- Guides and holds a sliding hook arm at the top of a stand's upright.
- Below: a 32 mm round tube, its end notched 25.4 mm wide and 3 mm deep to cradle this part crossways.
- Inside: a zinc-plated bar, 20 mm square with 2.5 mm corners, pushed by hand. It must not turn. It slides 50 mm inward from its widest setting, and 47 mm of it must then still be held.
- Clamp: an M6 stud from the rear, at mid-length, through a nut whose 7.9 mm pilot centres it on this part.
- Load: 1,890 N down on the bar, up to 55 mm beyond the inboard end.
- Damp garages. The frame's paint, 0.08 mm thick, also gets inside.
- Quantity: 40,000 a year.

A square bar that must slide but not turn calls for a square tube. Stock tube of 25 x 2 mm in S355 drops into the 25.4 mm notch and has 21 mm inside. It must be ordered with its inner seam bead cut flush, as a bead left standing can take up all the play and jam the bar. Paint takes 0.16 mm of the 1 mm of room, and the bar's zinc a little more, so about 0.8 mm of play is left. The bar slides freely and droops by about a degree at full reach.

The length is 55 mm. The bar's far end pries upward inside, and the longer the grip, the smaller that force: 1,890 N at 55 mm, over 47 mm of grip, makes about 2.2 kN.

An 8 mm hole in the middle of the rear face takes the nut's pilot, so the nut centres itself for projection welding, and the stud passes through to the bar. Two millimetres of wall is too thin for a useful M6 thread of its own. The ends are sawn square and deburred, and the nut's thread is plugged for coating.

CAD program (FreeCAD, mm):

```python
"""Sleeve."""

import FreeCAD as App
import Part
from FreeCAD import Vector

SLEEVE_A, SLEEVE_WALL, SLEEVE_R, SLEEVE_L = 25, 2, 2.5, 55
PILOT_HOLE = 8


def rounded_bar(length, a, r):
    bar = Part.makeBox(length, a, a, Vector(-length / 2, -a / 2, -a / 2))
    long_edges = [
        e for e in bar.Edges if abs(e.Vertexes[0].X - e.Vertexes[1].X) > 1e-6
    ]
    return bar.makeFillet(r, long_edges)


bore_a = SLEEVE_A - 2 * SLEEVE_WALL
bore = rounded_bar(SLEEVE_L, bore_a, SLEEVE_R - SLEEVE_WALL)

# The pilot hole goes through the -Y wall only
pilot = Part.makeCylinder(PILOT_HOLE / 2, SLEEVE_A, Vector(0, 0, 0), Vector(0, -1, 0))

sleeve = rounded_bar(SLEEVE_L, SLEEVE_A, SLEEVE_R).cut(bore).cut(pilot)

result = sleeve
Part.show(result)
```
